A soft mirror film, 0.1 mm thick and about 61 x 47 mm, needs a flat carrier behind the pierced back panel of a dollhouse cabinet. The carrier is glued to the panel round the film and also guards the film from behind. With heights from the ground, the film spans 104.8 to 151.5 mm. Small holes in the panel, from 105 mm up to 151 mm and as far as 33.3 mm right of centre, should look dark; one at 137 mm, 33 mm left, may stay open. Larger side openings, which begin 32.5 mm left and 33 mm right at heights of 118 to 129 mm, stay open to the wall. The cabinet stands against a wall and has up to 5 mm to spare behind the panel. We need 200 a year at little cost.

Nothing loads this piece, so it can be dark brown card, 1 mm thick and laser-cut. Card is cheap and stiff enough to keep the film flat, and its colour makes the small holes read as dark without a coat of paint.

The outline is about 66 mm wide and runs from 103.5 to 153.5 mm high. That leaves a rim outside the film for the glue and covers the small holes below and above the mirror.

Beside the larger openings the edge draws in to 32 mm on the left and 32.5 mm on the right, so the card does not show in them. Above them, on the right, it bulges to 33.8 mm to reach behind the outermost small hole.

The model, in CadQuery:

```python
"""Mirror backing."""

import cadquery as cq

THIN = 1                                # thickness of the card

# darkens the small holes but the one at 137 mm, 33 mm left
result = (
    cq.Workplane("XY")
    .moveTo(-29, 103.5)
    .lineTo(29, 103.5)
    .threePointArc((31.5, 108), (32.5, 114))
    .lineTo(32.5, 131)
    .threePointArc((33.8, 138), (32.2, 143.9))
    .spline(
        [(28.3, 147.6), (21.5, 150.6), (13, 153), (0, 153.5), (-14, 153.5), (-25, 151.3)],
        includeCurrent=True,
    )
    .lineTo(-32.3, 144.2)
    .threePointArc((-31.5, 137), (-32, 130))
    .lineTo(-32, 114)
    .threePointArc((-31.3, 108), (-29, 103.5))
    .close()
    .extrude(THIN)
)
```
